Design the last shaft of a small gearbox, which carries a car's wheel. Along its axis from the case's inner face, it turns in plain bores at 0 to 8.4 and 17.3 to 19.6 mm, and a loose gear idles on it from 8.5 to 14.4. A 14-tooth acetal pinion, module 0.5, profile shift +0.5, drives it from 11.25 mm away, between 14.1 and 17.2 mm, and must be slowed 2.14 times. The wheel fits a 5.4 mm end with flats 3.7 mm apart, up to 27.8 mm; a speed disc needs the same flats at the other end, at −9 mm. The wheel brings 6.7 N up at 36 mm, 4.0 N sideways at a radius of 32.5 mm, and 0.085 N m at stall. Case walls stand 10.1 mm from the axis. We need 20,000 a year.

Gear and shaft are one moulding in PA6, which runs well against the acetal pinion and saves a joint that would have to carry 0.085 N m. The ratio asks for 30 teeth. They are 2.7 mm wide, from 14.5 to 17.2 mm, which leaves 0.1 mm of play to the idler and to the case.

The mould parts at the gear, so the shaft tapers 0.5° both ways from it. I hold 5.4 mm at the wheel's end; it grows to 5.6 mm at the gear and falls to 5.2 mm at the disc's end.

A solid shaft would sink as it cools, so it is cored from both ends, with a 1.6 mm web left in the middle. Where the flats begin, the bending moment is 6.7 × 16.4 + 4.0 × 32.5 = 240 N mm. On about 10 mm³ that is 24 MPa, which PA6 bears. Both ends have 0.3 mm chamfers.

CAD program (build123d, mm):

```python
"""Output shaft."""

import math
from build123d import *

BOX_T = 18.8
BOX_HALF = BOX_T / 2
SHAFT_D, SHAFT_FLATS, SHAFT_OUT = 5.4, 3.7, 9
SHAFT_CORE, FLAT_L = 2.2, 8.2
LEAD_IN = 0.3  # chamfer on the shaft's ends
MODULE = 0.5
BACKLASH = 0.1
STAGES = ((9, 36), (16, 28), (14, 30))  # teeth of pinion and wheel in the gearbox's three spur stages; this shaft carries the last wheel
TOOTH_FORMS = {8: (0.4, 0.8, 1.25), 9: (0.4, 0.9, 1.55), 36: (-0.4, 1.25, 1.25), 16: (0.6, 0.95, 1.5), 28: (-0.1, 1.2, 1.25), 14: (0.5, 0.95, 1.45), 30: (0, 1.15, 1.3)}
OUTPUT_Z = (14.5, 17.2)


def tan(degrees):
    return math.tan(math.radians(degrees))


def polar(radius, degrees):
    return radius * math.cos(math.radians(degrees)), radius * math.sin(math.radians(degrees))


def boss(diameter, height, draft=0.5):
    """A drafted round boss on z = 0; the diameter is that of its free end."""
    return Solid.make_cone(diameter / 2 + height * tan(draft), diameter / 2, height)


def tooth_angle(teeth, radius):
    """Half the angle that an involute tooth takes up at a radius, at 20 degrees of pressure angle."""
    pitch_r, pressure, shift = MODULE * teeth / 2, math.radians(20), TOOTH_FORMS[teeth][0]
    local = math.acos(min(pitch_r * math.cos(pressure) / radius, 1))
    thick = MODULE * (math.pi / 2 + 2 * shift * math.tan(pressure)) - BACKLASH / 2
    return thick / 2 / pitch_r + math.tan(pressure) - pressure - math.tan(local) + local


def gear(teeth, gap_on_x=False):
    """An involute outline with a tooth, or else a gap, on +x."""
    pitch_r, (shift, addendum, dedendum) = MODULE * teeth / 2, TOOTH_FORMS[teeth]
    root, tip = pitch_r + MODULE * (shift - dedendum), pitch_r + MODULE * (shift + addendum)
    foot = max(root, pitch_r * math.cos(math.radians(20)))
    radii = (root, foot, (foot + tip) / 2, tip)
    with BuildSketch() as outline:
        with BuildLine():
            for k in range(teeth):
                middle = (k + gap_on_x / 2) * 360 / teeth
                rise, fall = ([polar(r, middle + way * math.degrees(tooth_angle(teeth, r))) for r in radii] for way in (-1, 1))
                for flank in (rise, fall):
                    ThreePointArc(*flank[1:])
                    if foot > root:
                        Line(*flank[:2])
                Line(rise[-1], fall[-1])
                Line(fall[0], polar(root, middle + 360 / teeth - math.degrees(tooth_angle(teeth, root))))
        make_face()
    return outline.sketch


def shaft_diameter(z):
    """The output shaft is drafted both ways from its gear, and has the TT pattern's size at the wheel's end."""
    from_gear = max(z - OUTPUT_Z[1], OUTPUT_Z[0] - z, 0)
    return SHAFT_D + 2 * (BOX_T + SHAFT_OUT - OUTPUT_Z[1] - from_gear) * tan(0.5)


ends = (-SHAFT_OUT, BOX_T + SHAFT_OUT)
with BuildPart() as flats:  # for the wheel, and for a speed disc at the inner end
    with BuildSketch(Plane.YZ):
        with Locations((0, 0, 0), Rot(0, 180, 0)):
            Polygon((SHAFT_FLATS / 2, 0), (SHAFT_D, 0), (SHAFT_D, FLAT_L), (SHAFT_FLATS / 2 + FLAT_L * tan(0.5), FLAT_L), align=None)
    extrude(amount=SHAFT_D, both=True)
with BuildPart() as shaft:
    with BuildSketch(Plane.XZ):
        Polygon((0, ends[0]), *[(shaft_diameter(z) / 2, z) for z in (ends[0], *OUTPUT_Z, ends[1])], (0, ends[1]), align=None)
    revolve(axis=Axis.Z)
    with Locations((0, 0, ends[0]), Location((0, 0, ends[1]), (180, 0, 0))):
        add(flats.part, mode=Mode.SUBTRACT)
    chamfer(shaft.edges().group_by(Axis.Z)[0] + shaft.edges().group_by(Axis.Z)[-1], LEAD_IN)
    with BuildSketch(Plane.XY.offset(OUTPUT_Z[0])):
        add(gear(STAGES[2][1]))
    extrude(amount=OUTPUT_Z[1] - OUTPUT_Z[0])
    with Locations((0, 0, ends[0]), Location((0, 0, ends[1]), (180, 0, 0))):  # cored from both ends
        add(boss(SHAFT_CORE - 0.3, BOX_HALF + SHAFT_OUT - 0.8), mode=Mode.SUBTRACT)

result = shaft.part
```
